Driven by a gear, this shaft turns a stone saw's blade at up to 13,000 rpm and carries 4 N m when the blade pinches. Along its axis from the blade's outer face (z 0, positive toward the gear) it takes: two clamp flanges with 14 mm holes flattened to 12 mm, the outer one ending at z −9 and the inner one seated at z 5.2; an M7 x 1 left-hand bolt, 15 mm long from z −9; a felt seal with a 19 mm bore, z 7.2 to 9.2; a 15 x 32 x 9 mm bearing from z 9.5; a 12 mm bore gear, z 18.5 to 34, with a 3 x 3.7 mm Woodruff key centred at z 28 and a DIN 471 ring behind it; and a 6 x 17 x 6 mm bearing from z 37. Grit reaches the blade end; 60,000 are made a year.

Bearings, gear and flanges all need true running on one axis, so the shaft is turned from 42CrMo4 bar, milled for flats and key, hardened, and then ground on its nose, collar and seats, because hardening warps it.

A 19 mm collar from z 5.2 to 9.5 does three jobs: it seats the inner flange, runs in the felt and shoulders the main bearing. From there the steps fall to 15, 12, 8.5 and 6 mm, so the bearings and the gear are pressed on from the far end. The ring at z 34 holds the gear against the bearing.

In torsion the keyway is the weak place. Taken as a plain 9.5 mm bar, it sees 16 × 4,000 / (π × 9.5³) = 24 MPa, which is low for this steel.

The nose is 11.9 mm across its flats and stops at z −6.5. That is 2.5 mm short of the outer flange's end, so the bolt clamps the flanges and not the shaft. The thread is 14.5 mm deep, 2 mm more than the bolt reaches.

CAD program (build123d, mm):

```python
"""Spindle."""

from math import radians, tan
from build123d import *

DRAFT = 1
PRESS = 0.01
RACE_FIT = 0.006
COLLAR_Z = 5.2
NOSE_D, NOSE_FLATS, NOSE_Z, NOSE_PLAY, FLATS_PLAY, NOSE_THREAD = 14, 12, -6.5, 0.03, 0.1, 14.5
BOLT_D = 7
MAIN_Z = 9.5
GEAR_Z = 18.5
INNER_Z = 37
GEAR_BORE = 12
GEAR_L = 15.5
GEAR_KEY = (3, 3.7, 10, 2.5)
GEAR_KEY_Z = GEAR_Z + 9.5
GEAR_CLIP = (11.5, 1.8, 1)
COLLAR_D = 19
SPINDLE = [(NOSE_D - NOSE_PLAY, NOSE_Z), (COLLAR_D, COLLAR_Z), (15 + RACE_FIT, MAIN_Z), (GEAR_BORE + PRESS, GEAR_Z - 0.2),
           (8.5, INNER_Z - 1), (6 + RACE_FIT, INNER_Z), (0, INNER_Z + 5.5)]  # each diameter and where it begins


def turned(*points):
    """Round about Z, from the (radius, z) corners of its section."""
    with BuildPart() as p:
        with BuildSketch(Plane.XZ):
            Polygon(*points, align=None)
        revolve(axis=Axis.Z)
    return p.part


def ring(outer, inner, length, z=0):
    return turned((inner / 2, z), (outer / 2, z), (outer / 2, z + length), (inner / 2, z + length))


def peg(d, z0, z1, draft=DRAFT):
    """d across at z0, narrowing toward z1."""
    return turned((0, z0), (d / 2, z0), (d / 2 - abs(z1 - z0) * tan(radians(draft)), z1), (0, z1))


def shaft_outline(steps, edge=0.3):
    """The (radius, z) corners of a stepped shaft with broken edges."""
    points, before = [], 0
    for d, z in steps:
        r = d / 2
        points += [(before, z), (r - edge, z), (r, z + edge)] if r > before else [(before, z - edge), (before - edge, z), (r, z)]
        before = r
    return points


def key_place(key, d, z):
    """The centre of a Woodruff key's arc, on the +X side of a shaft."""
    return Pos(d / 2 - key[3] + key[2] / 2, 0, z) * Rot(90, 0, 0)


def keyed_shaft(steps, key, d, key_z, circlip, groove_z):
    with BuildPart() as p:
        add(turned(*shaft_outline(steps)))
        add(ring(d + 1, circlip[0], circlip[2] + 0.1, groove_z), mode=Mode.SUBTRACT)  # DIN 471 groove
        with Locations(key_place(key, d, key_z)):
            Cylinder(key[2] / 2, key[0], mode=Mode.SUBTRACT)
    return p.part


with BuildPart() as p:
    add(keyed_shaft(SPINDLE, GEAR_KEY, GEAR_BORE, GEAR_KEY_Z, GEAR_CLIP, GEAR_Z + GEAR_L))
    with BuildSketch(Plane.XY.offset(NOSE_Z)):
        Circle(NOSE_D)
        Rectangle(NOSE_FLATS - FLATS_PLAY, 40, mode=Mode.SUBTRACT)
    extrude(amount=COLLAR_Z - NOSE_Z, mode=Mode.SUBTRACT)
    add(peg(BOLT_D, NOSE_Z, NOSE_Z + NOSE_THREAD, 0), mode=Mode.SUBTRACT)  # M7 x 1, left-hand
    add(peg(BOLT_D - 1, NOSE_Z, NOSE_Z + NOSE_THREAD + 2, 0), mode=Mode.SUBTRACT)

result = p.part
```
